Two of these bearings in each tap, so 100,000 a year, guide a spout's steel journal in its steel socket. Each sits in a groove 3.2 mm wide and 21.2 mm across at the root, cut in a 23.4 mm journal, and runs in a 24 mm bore. Someone pulling on the spout's end loads one bearing sideways with 1.0 kN; otherwise it turns slowly by hand, unlubricated and sometimes wet, and it has to be fitted over the undivided journal.

Acetal carries the load and slides dry on steel. The 1.0 kN spread over 21.2 × 3 mm is 16 MPa, well inside what acetal bears. At 100,000 a year a small moulding is the obvious process.

The ring is 21.2 mm inside, to sit on the groove's root, and 23.8 mm outside. That puts it 0.2 mm proud of the journal all round, so it meets the bore before the steel can, with 0.2 mm of play across the diameter. At 3 mm high it has 0.2 mm to spare in the groove.

To get into the groove it must first open over the 23.4 mm journal, so it is split by a 1.5 mm gap. The gate is opposite the gap.

CAD program (CadQuery, mm):

```python
"""Guide ring."""

import cadquery as cq

SOCKET_BORE = 24
SPIGOT_GROOVE = 21.2
GUIDE_H = 3


def make_washer(d, hole, t):
    return cq.Workplane("XY").circle(d / 2).circle(hole / 2).extrude(t)


ring = make_washer(SOCKET_BORE - 0.2, SPIGOT_GROOVE, GUIDE_H).cut(
    cq.Workplane("XY").box(SOCKET_BORE, 1.5, GUIDE_H, centered=(False, True, False))
)

result = ring
```
